Links a robot's shoulder drive to a rod that tilts the forearm. Datum: the shoulder axis; widths run from the rod's mid-plane, drive side negative.

- Drive: face at −205, 140 mm spigot 4 mm long, twelve M16 screws on a 250 mm circle, seal rings out to 286 mm.
- Lower arm: one piece, turning on the same axis. Its near cheek, 364 mm across, fills −150 to −100; its far cheek starts at 135. It runs on two journals whose 84 mm shanks this part holds, one ahead of each cheek, both pointing away from the drive. Where the crank folds against it, its back lies up to 44 mm behind the line from shoulder to elbow.
- Rod: 500 mm from the axis; eye 44 mm wide and 124 mm across, on a pin stepped from 62 to 50 mm. With its seals the eye is 59 mm wide, and a 62 mm thrust washer needs a face at −30.
- The angle between lower arm and crank runs from 20° to 160°.
- A cable trunk passes between the two cheeks.
- Frame: its cheek stands at −215, beside the drive. Two stops on it, in buffers 110 mm across that fill −207 to −159, stand 245 and 268 mm from the axis and catch the crank's flanks just past its travel.
- Gauge pin: 10 mm, through the frame from the drive side, 210 mm from the axis on the line to the rod. It sets the drive's zero.
- A counterweight hangs beside the rod on two M12 screws.
- Peak load: 15.7 kNm, and 92 kN in the rod.
- 300 a year.

The crank has to reach round the lower arm's near cheek, so it has two plates joined by a bridge behind the arm. The outer plate runs from −205 to −160, thick enough for M16 threads 32 mm deep. The inner one runs from 75 to 122. The 235 mm between them takes the cheek and the cables. Since both journals point the same way, the crank slides sideways into a one-piece arm.

A forked, hollow shape like this is best sand-cast. Ductile iron takes the shock of the drive's peaks. The bridge is cored to save weight, and slopes to clear the arm when it folds to 20°.

At the rod a 66 mm slot takes the 44 mm eye. Each clevis cheek is 23 mm thick and 120 mm across. Half the pull on the cheek with the larger hole gives 46,000 / ((120 − 62) × 23) = 34 MPa. Bores and faces are machined from both sides.

The part in CadQuery (millimetres):

```python
"""Crank."""

import math
import cadquery as cq

CRANK_ARM = 500
DRAFT = 1.2  # sand castings: degrees
FLOAT = 0.02  # on a bore in which a bearing's outer ring or a close pilot slides
CLEAR = {3: 3.4, 4: 4.5, 5: 5.5, 6: 6.6, 8: 9, 10: 11, 12: 13.5, 16: 17.5}
TOOLING_HOLE = 9  # castings are screwed to the machine's table through these


def polar(r, angle, about=(0, 0)):
    return about[0] + r * math.cos(math.radians(angle)), about[1] + r * math.sin(math.radians(angle))


def ring(r, count):
    return [polar(r, 180 / count + 360 * k / count) for k in range(count)]


def corners(sketch, *points):
    """The outline of a polygon whose corners (u, v, r) are rounded."""
    for k, (u, v, r) in enumerate(points):
        corner = cq.Vector(u, v)
        before, after = points[k - 1], points[(k + 1) % len(points)]
        a, b = ((cq.Vector(p[0], p[1]) - corner).normalized() for p in (before, after))
        centre = corner + (a + b) * (r / abs(a.cross(b).z))
        length = (centre - corner).dot(a)
        start, end = corner + a * length, corner + b * length
        sketch = sketch.lineTo(start.x, start.y) if k else sketch.moveTo(start.x, start.y)
        if r:
            middle = centre + (corner - centre).normalized() * r
            sketch = sketch.threePointArc((middle.x, middle.y), (end.x, end.y))
    return sketch.close()


def section(y):
    """A sketch plane across the crank's axis; its coordinates are x and z."""
    return cq.Workplane("XZ", origin=(0, y, 0))


def disc(d, start, end, spots=((0, 0),)):
    return section(start).pushPoints(list(spots)).circle(d / 2).extrude(start - end)


def hull(a, b, start, end):
    """Two circles (u, v, r) and their outer tangents, extruded along Y."""
    along = math.degrees(math.atan2(b[1] - a[1], b[0] - a[0]))
    half = math.degrees(math.acos((a[2] - b[2]) / math.dist(a[:2], b[:2])))
    return (
        section(start)
        .moveTo(*polar(a[2], along + half, a))
        .threePointArc(polar(a[2], along + 180, a), polar(a[2], along - half, a))
        .lineTo(*polar(b[2], along - half, b))
        .threePointArc(polar(b[2], along, b), polar(b[2], along + half, b))
        .close()
        .extrude(start - end)
    )


def spun(points, side, level, spots):
    """A half section of points (r, height out of that side), revolved at each spot."""
    solid = (
        cq.Workplane("XY")
        .polyline([(r, side * h) for r, h in points])
        .close()
        .revolve(360, (0, 0, 0), (0, 1, 0))
        .val()
    )
    return cq.Workplane(obj=cq.Compound.makeCompound([solid.moved(cq.Location((u, level, v))) for u, v in spots]))


def bored(side, d, at, top, floor, lead=1):
    r, depth = d / 2, abs(top - floor)
    return spun([(0, -depth), (r, -depth), (r, -lead), (r + lead + 0.2, 0.2), (0, 0.2)], side, top, [at])


def drilled(side, level, spots, d, depth, cone=0.36):
    r = d / 2
    return spun([(0, -depth - cone * r), (r, -depth), (r, 1), (0, 1)], side, level, spots)


def tapped(side, level, spots, m, depth, pitch):
    r, drill_depth = (m - pitch) / 2, depth + 2 * pitch
    return spun(
        [(0, -drill_depth - 0.36 * r), (r, -drill_depth), (r, -depth), (m / 2, -depth), (m / 2, 1), (0, 1)],
        side, level, spots,
    )


REDUCER_SPIGOT, REDUCER_BOLTS = 140, ring(125, 12)
SPIGOT = 4
OUTPUT_Y = 205
GAUGE_3 = polar(210, 180)
PIN_AT = (-CRANK_ARM, 0)
CLEVIS_IN, CLEVIS_OUT, THRUST_FACE, PIN_HEAD, PIN_D = 33, 56, -30, 62, 50
CRANK_PLATE_IN, CRANK_INNER = -160, (75, 122)
WEIGHT_BOLTS, CRANK_RIM_HOLES = [(-385, -29), (-412, -33)], [polar(159, -30), polar(159, 30)]

# a cast body, drafted both ways from the parting
plan = corners(
    cq.Workplane("XY"),
    (190, -211, 8), (190, CRANK_PLATE_IN, 8), (-235, CRANK_PLATE_IN, 25), (-235, CRANK_INNER[0], 40),
    (110, CRANK_INNER[0], 8), (110, 126, 8), (-250, 126, 60), (-350, 61, 40),
    (-575, 61, 8), (-575, -61, 8), (-345, -61, 14), (-345, -211, 30),
).extrude(180, taper=DRAFT).mirror("XY", union=True)

crank = (
    hull((0, 0, 175), (-300, 0, 55), CRANK_PLATE_IN + 2, -212).faces("<Y").edges().fillet(8)
    .union(hull((0, 0, 88), (-300, 0, 55), 25, 127).faces(">Y").edges().fillet(8))
    .union(hull((-306, 0, 52), (*PIN_AT, 60), -90, 110))
    .union(hull((-200, -22, 40), (-300, 0, 54), -170, 110))  # the bridge; its slope clears the lower arm when the elbow is folded to 20 degrees
    .intersect(plan)
)

# the slot in which the rod swings, and the hollow of the bridge
thrust_boss = disc(PIN_HEAD - 2, -CLEVIS_IN - 5, THRUST_FACE + 2, [PIN_AT])
slot = corners(
    section(-CLEVIS_IN),
    (-610, -90, 0), (-434, -90, 0), (-434, -26, 4), (-360, -4, 40),
    (-300, 27, 40), (-210, 58, 0), (-210, 100, 0), (-610, 100, 0),
).extrude(-2 * CLEVIS_IN).cut(thrust_boss)
hollow = hull((-275, -5, 30), (-322, -20, 16), -245, 160)

counterweight_seat = corners(
    section(-CLEVIS_OUT), (-575, -75, 12), (-366, -75, 12), (-366, 75, 12), (-575, 75, 12)
).extrude(16)

cuts = [
    slot,
    hollow,
    # reducer seat
    disc(370, -OUTPUT_Y, -OUTPUT_Y - 7),
    counterweight_seat,
    # reducer pilot
    bored(-1, REDUCER_SPIGOT + FLOAT, (0, 0), -OUTPUT_Y, SPIGOT + 1 - OUTPUT_Y),
    # journal head
    disc(100, SPIGOT + 1 - OUTPUT_Y, -190),
    # outer journal
    bored(-1, 84, (0, 0), -190, CRANK_PLATE_IN + 2),
    # reducer bolts
    tapped(-1, -OUTPUT_Y, REDUCER_BOLTS, 16, 32, 2),
    # bolt seats
    disc(22, CLEVIS_OUT - 12, CLEVIS_OUT + 8, WEIGHT_BOLTS),
    # counterweight bolts
    drilled(1, CLEVIS_OUT - 12, WEIGHT_BOLTS, CLEAR[12], 108),
    # journal boss
    disc(200, CRANK_INNER[1], CRANK_INNER[1] + 7),
    # inner journal
    bored(1, 84, (0, 0), CRANK_INNER[1], CRANK_INNER[0] - 2),
    # clevis
    disc(136, CLEVIS_OUT, CLEVIS_OUT + 8, [PIN_AT]),
    # pin head
    bored(1, PIN_HEAD, PIN_AT, CLEVIS_OUT, THRUST_FACE),
    # pin tip
    disc(PIN_D, THRUST_FACE, -CLEVIS_OUT - 1, [PIN_AT]),
    # calibration hole: both links of an axis have one; a gauge pin that enters both fixes the angle at which the resolver is zeroed
    drilled(-1, -211, [GAUGE_3], 10, 20),
    # tooling holes
    drilled(-1, -211, [(-178, -88), (-178, 88), *CRANK_RIM_HOLES], TOOLING_HOLE, 58),
    # tooling screw seats
    drilled(-1, -211, CRANK_RIM_HOLES, 14, 14, cone=0.6),
    # tooling holes
    drilled(1, 63, [(-359, 30)], TOOLING_HOLE, 125),
]
for tool in cuts:
    crank = crank.cut(tool, clean=False)

result = crank
```
